A patient's healthy hand wears a soft glove with a switch on its palm, which the fingertips press in a fist. This part holds two neighbouring fingers; two of them stand side by side at the glove's front.

- The glove's front opening is 71 × 36 mm inside. Datum: its edge.
- The part joins the glove inside that opening, with at least 5 mm of overlap.
- Fingers up to 62 mm round, each kept apart from its neighbour.
- Fingertips must stay free to feel and press the switch.
- The fingers bend fully, many times in a session.
- 60,000 a year, worn on bare skin.

Two fingers need two rooms, and I get both from one die-cut cloth panel. The 2 mm cloth is rolled to a flat tube 34.4 × 28 mm outside, and its last 25 mm turns up through the middle as the web. A separate web would be one more piece to cut and place.

Each room is about 14 × 24 mm and 70 mm round, which leaves a 62 mm finger some slack to bend. Two tubes take 68.8 of the glove's 71 mm.

The tube is 37 mm long. Seven millimetres lie inside the glove for the seam, and 30 mm stand out over the fingers' roots. It is open in front, so the fingertips reach the switch bare.

Flat, the panel is about 127 × 37 mm, a plain rectangle that wastes little cloth.

The model, in CadQuery:

```python
"""Mirror finger. It lies along Y with its middle at the origin, palm side down. The glove's edge is at y = 11.5, and the fingers point to -y."""

import math
import cadquery as cq

CLOTH = 2
STUB_X = (-3, 34)
STUB_W = 34.4
STUB_H = 28
STUB_R = 8
WEB_R = 2  # inside radius at the root of the web


def mirror_finger():
    """Takes two fingers side by side, each in a room about 70 round: one end turns up between them as their web."""
    length = STUB_X[1] - STUB_X[0]
    bottom = -STUB_H / 2

    # Centre of the bend where the strip turns up into the web
    x, z = -CLOTH / 2 - WEB_R, bottom + CLOTH + WEB_R
    outer = WEB_R + CLOTH
    s = math.sqrt(0.5)
    top = STUB_H / 2 - CLOTH - 0.1

    # The strip's other end stops just short of the web
    gap = (
        cq.Workplane("XY")
        .box(CLOTH / 2 + 0.25 - x, length, CLOTH, centered=(False, True, False))
        .translate((x, 0, bottom))
    )

    web = (
        cq.Workplane("XZ")
        .moveTo(x, bottom)
        .threePointArc((x + outer * s, z - outer * s), (CLOTH / 2, z))
        .lineTo(CLOTH / 2, top)
        .lineTo(-CLOTH / 2, top)
        .lineTo(-CLOTH / 2, z)
        .threePointArc((x + WEB_R * s, z - WEB_R * s), (x, bottom + CLOTH))
        .close()
        .extrude(length / 2, both=True)
    )

    return (
        cq.Workplane("XY")
        .box(STUB_W, length, STUB_H)
        .edges("|Y")
        .fillet(STUB_R)
        .faces("|Y")
        .shell(-CLOTH)
        .cut(gap)
        .union(web)
    )


result = mirror_finger()
```
